- Closes the top of a rehabilitation chair's tower at the rear, and carries a fan and controls; 150 a year.
- Datum: the tower's centreline seen from behind; heights from the floor.
- Opening: 448 mm wide, from a door's top edge at 1199 to a roof at 1848. The panel's face should lie flush with walls that stand 2 mm behind the posts.
- Posts: tapped M5 holes 204 mm each side, at 1235, 1520 and 1810.
- Fan, 120 mm: 105 left, 1340 high, four M4 screws on a 105 square.
- USB socket, body 19 x 19: 105 left, 1470. Reset button, body 22 x 22: 90 right, 1380. Each has M4 screws 44 apart, level.
- Stop button: 90 right, 1290, with a 14 mm gland and M4 screws 66 apart, upright.
- M5 earth stud: 165 right, 1450.
- Fingers must not reach the fan.

Everything here is holes in a flat sheet, so the panel is laser-cut from 2 mm DC01 and powder coated. Two millimetres brings its face flush with the walls.

- It measures 446 x 646 mm, which leaves 1 mm at each side and at the door, and 2 mm under the roof.
- The six fixing holes are 6.5 mm for M5, to take up the welded posts' tolerance.
- The fan blows through eleven slots cut straight into the sheet, so no separate guard is needed. They are 6 mm wide with 4 mm bars between, too narrow for a finger, and their lengths follow a circle of 114 mm.
- The USB and reset windows are 21 and 24 mm square, 1 mm clear of each body all round. The stop button's gland gets a 16 mm hole.
- Holes of 5.4 mm take clinch nuts, because 2 mm of sheet holds too little M4 thread.
- The outline and slots are broken by 0.3 mm on the outside.
- The earth stud goes through a 5.5 mm hole. Powder insulates, so a 12 mm circle round that hole is masked on the inside before coating, and the stud's nut clamps on bare steel.

The part in build123d (millimetres):

```python
"""Head panel. Stays on the tower, with the buttons, the USB sockets and the exhaust fan."""

import math
from build123d import *

CLEAR = {3: 3.4, 4: 4.5, 5: 5.5, 6: 6.6, 8: 9, 10: 11, 12: 13.5}  # clearance holes by thread
SIDES = (1, -1)  # the sitter's left, then right
TOWER_HALF = 228
WALL_T = 4
SKIN_T = 2
INSIDE = TOWER_HALF - WALL_T
TUBE = 40
POST_X = INSIDE - TUBE / 2
EDGE_BREAK = 0.3  # on the cut edges that a hand meets
COVERS = {"foot": (102, 500, (130, 470)), "door": (500, 1199, (535, 865, 1165)), "head": (1200, 1846, (1235, 1520, 1810))}  # the rear: from, to, screws
COVER_SCREWS = {name: [(k * POST_X, z) for z in heights for k in SIDES] for name, (_, _, heights) in COVERS.items()}
LEAD_HOLE = 16
FANS, FAN_HOLES, FAN_SLOT_W = [(105, 420), (105, 1340)], 105, 6
USB_AT = (105, 1470)
RESET_AT = (-90, 1380)
SOCKET_EARS = 44
REAR_STOP_AT = (-90, 1290)
STOP_EARS = 66
EARTH_COVERS = {"foot": (-160, 320), "door": (-150, 640), "head": (-165, 1450)}
CLINCH_HOLE = 5.4


def rims(part, *faces):
    """The outline of a flat piece's top (1) or underside (-1)."""
    return [edge for k in faces for edge in part.faces().sort_by(Axis.Z)[-1 if k > 0 else 0].outer_wire().edges()]


def from_rear(at):
    return -at[0], at[1]


def vents(part):
    """The outer edges of a rear sheet's fan slots."""
    slots = [wire for wire in part.faces().sort_by(Axis.Z)[-1].inner_wires() if abs(wire.bounding_box().size.Y - FAN_SLOT_W) < 0.01]
    return [edge for wire in slots for edge in wire.edges()]


def rear_sheet(name, fan=None, sockets=()):
    """Lies flat, outer face up: x runs to the right seen from behind, y is the height from the floor. The places listed above count x to the left, and from_rear turns them. A socket: place, size of its window."""
    low, high, _ = COVERS[name]
    with BuildSketch() as sketch:
        with Locations((0, (low + high) / 2)):
            RectangleRounded(2 * INSIDE - 2, high - low, 2)
        with Locations(*COVER_SCREWS[name]):
            Circle(CLEAR[5] / 2 + 0.5, mode=Mode.SUBTRACT)
        with Locations(from_rear(EARTH_COVERS[name])):
            Circle(CLEAR[5] / 2, mode=Mode.SUBTRACT)
        if fan:
            with Locations(from_rear(fan)):
                for rise in range(-50, 51, 10):
                    with Locations((0, rise)):
                        SlotOverall(2 * round(math.sqrt(57 ** 2 - rise ** 2)), FAN_SLOT_W, mode=Mode.SUBTRACT)
                with GridLocations(FAN_HOLES, FAN_HOLES, 2, 2):
                    Circle(CLEAR[4] / 2, mode=Mode.SUBTRACT)
        for at, size in sockets:
            with Locations(from_rear(at)):
                RectangleRounded(*size, 2, mode=Mode.SUBTRACT)
                with GridLocations(SOCKET_EARS, 0, 2, 1):
                    Circle(CLINCH_HOLE / 2, mode=Mode.SUBTRACT)
    return sketch.sketch


with BuildPart() as part:
    with BuildSketch():
        add(rear_sheet("head", FANS[1], [(USB_AT, (21, 21)), (RESET_AT, (24, 24))]))
        with Locations(from_rear(REAR_STOP_AT)):
            Circle(LEAD_HOLE / 2, mode=Mode.SUBTRACT)
            with GridLocations(0, STOP_EARS, 1, 2):
                Circle(CLINCH_HOLE / 2, mode=Mode.SUBTRACT)
    extrude(amount=SKIN_T)
    chamfer(rims(part, 1) + vents(part), EDGE_BREAK)

result = part.part
```
